This is the forward half of a sealed float that keeps a pool cleaner upright. It slides on a fixed horizontal arm and also gets used as a handle.

The arm stands out 46.5 mm from a mast and is 10.8 mm thick, 11 mm at its tip. Its 6 mm hollow is open at the tip and has a 2 mm vent in the side, 8.5 mm from the mast, so that no air or water is trapped ahead of the tip. From its tip: a 1.5 mm O-ring at 4 mm, in a groove with an 8.8 mm root, and at 14 mm the holding face, toward the mast, of an 11.3 mm barb. The owner sets the float's front face anywhere from 13 to 25 mm behind the mast. It must stay where it is set, and must not come off when 35 N is pulled or lifted on it. It is pushed on once, by hand.

The other half meets it at a 64 mm seam with a 4.4 mm wall and a rebate 59.6 mm in diameter, 2.1 deep. Together they should lift about 1.7 N under water. Sun and chlorine are constant. Yearly need: 100,000.

HDPE is light, welds well and gives enough for a snap fit, so both shell and socket are moulded in it as one piece. The sun calls for a UV-stabilised grade. The arm never opens into the float: it enters a blind socket, and the weld is the only seam to keep tight.

The socket is 33.5 mm deep, so the tip reaches its floor when the float stands 13 mm from the mast. At 25 mm the barb meets a bead of 11 mm bore near the mouth. At a free tube end the overlap of 0.3 mm in diameter would snap on with about 35 N. Here the shell makes the socket about three times as stiff, so it should take about 100 N, a firm push by hand, and hold about 200 N, both to be tested. A 15 degree cone leads the O-ring in, and the bead's crest is rounded so that it doesn't cut the ring. In the slightly tapered bore the ring is squeezed by 14 to 21 %, enough to hold a setting.

The 4.4 mm wall is thicker than the water needs; it trims the lift. A 2 mm lip enters the other half's rebate and centres the weld.

CAD program (CadQuery, mm):

```python
"""Float front."""

import math
import cadquery as cq

FLOAT_D = 64
FLOAT_L = 110
FLOAT_FULLNESS = 2.3
FLOAT_WALL = 4.4  # it trims the lift to 1.7 N, so that the rear wheel stays down under water
FLOAT_SOCKET = 33.5
FLOAT_SOCKET_D = 11.56
FLOAT_BEAD_D = 11
FLOAT_BEAD = (7, 7.5)  # its crest and back, from the float's front
FLOAT_LEAD, FLOAT_LEAD_R = 15, 1.5  # the O-ring's lead-in to ISO 3601-2: a cone from the mouth, rounded into the bead's crest


def tan(degrees):
    return math.tan(math.radians(degrees))


def polar(radius, degrees):
    return radius * math.cos(math.radians(degrees)), radius * math.sin(math.radians(degrees))


def turned(outline):
    """Revolves an outline of (radius, z) about the z axis; a third number rounds that corner."""
    points = [p[:2] for p in outline]
    section = cq.Sketch().polygon([*points, points[0]])
    for r, z, radius in (p for p in outline if len(p) == 3):
        section = section.reset().vertices(cq.selectors.NearestToPointSelector((r, z, 0))).fillet(radius)
    return cq.Workplane("XZ").placeSketch(section.reset()).revolve(360, (0, 0, 0), (0, 1, 0))


def egg(skin):
    """The float, skin inside its outside; z runs back from its front."""
    a, r, n = FLOAT_L / 2 - skin, FLOAT_D / 2 - skin, FLOAT_FULLNESS
    rays = [polar(1, 15 * k) for k in range(13)]
    points = [(r * s / (abs(c) ** n + s**n) ** (1 / n), FLOAT_L / 2 - a * c / (abs(c) ** n + s**n) ** (1 / n)) for c, s in rays[1:-1]]
    return (
        cq.Workplane("XZ")
        .spline(
            [(0, skin), *points, (0, FLOAT_L - skin)],
            tangents=[(r / 4, 0), (-r / 4, 0)],
            parameters=list(range(13)),
            scale=False,
        )
        .close()
        .revolve(360, (0, 0, 0), (0, 1, 0))
    )


def make_float_front():
    """With the blind socket that the O-ring of the mast's arm grips, and the lip that is welded into the rear half."""
    bore, lip = FLOAT_SOCKET_D / 2, FLOAT_D / 2 - FLOAT_WALL / 2
    bead, (crest, back) = FLOAT_BEAD_D / 2, FLOAT_BEAD
    floor = bore - (FLOAT_SOCKET - back) * tan(0.5)
    room = egg(FLOAT_WALL).cut(
        turned([(0, 0), (bore + 3.4, 0), (bore + 3.2, 5), (bore + 2.2, 7), (bore + 1.8, FLOAT_SOCKET + 2), (0, FLOAT_SOCKET + 2)])
    )
    rear = cq.Workplane(origin=(0, 0, FLOAT_L / 2)).box(2 * FLOAT_D, 2 * FLOAT_D, FLOAT_L, centered=(True, True, False))
    return (
        egg(0)
        .cut(rear)
        .cut(room)
        .union(turned([(lip - 1.1, FLOAT_L / 2), (lip, FLOAT_L / 2), (lip - 0.1, FLOAT_L / 2 + 2), (lip - 0.95, FLOAT_L / 2 + 2)]))
        .cut(turned([(0, 0), (bead + crest * tan(FLOAT_LEAD), 0), (bead, crest, FLOAT_LEAD_R), (bead, back, 0.3), (bore, back + 0.3), (floor, FLOAT_SOCKET), (0, FLOAT_SOCKET)]))
    )


result = make_float_front()
```
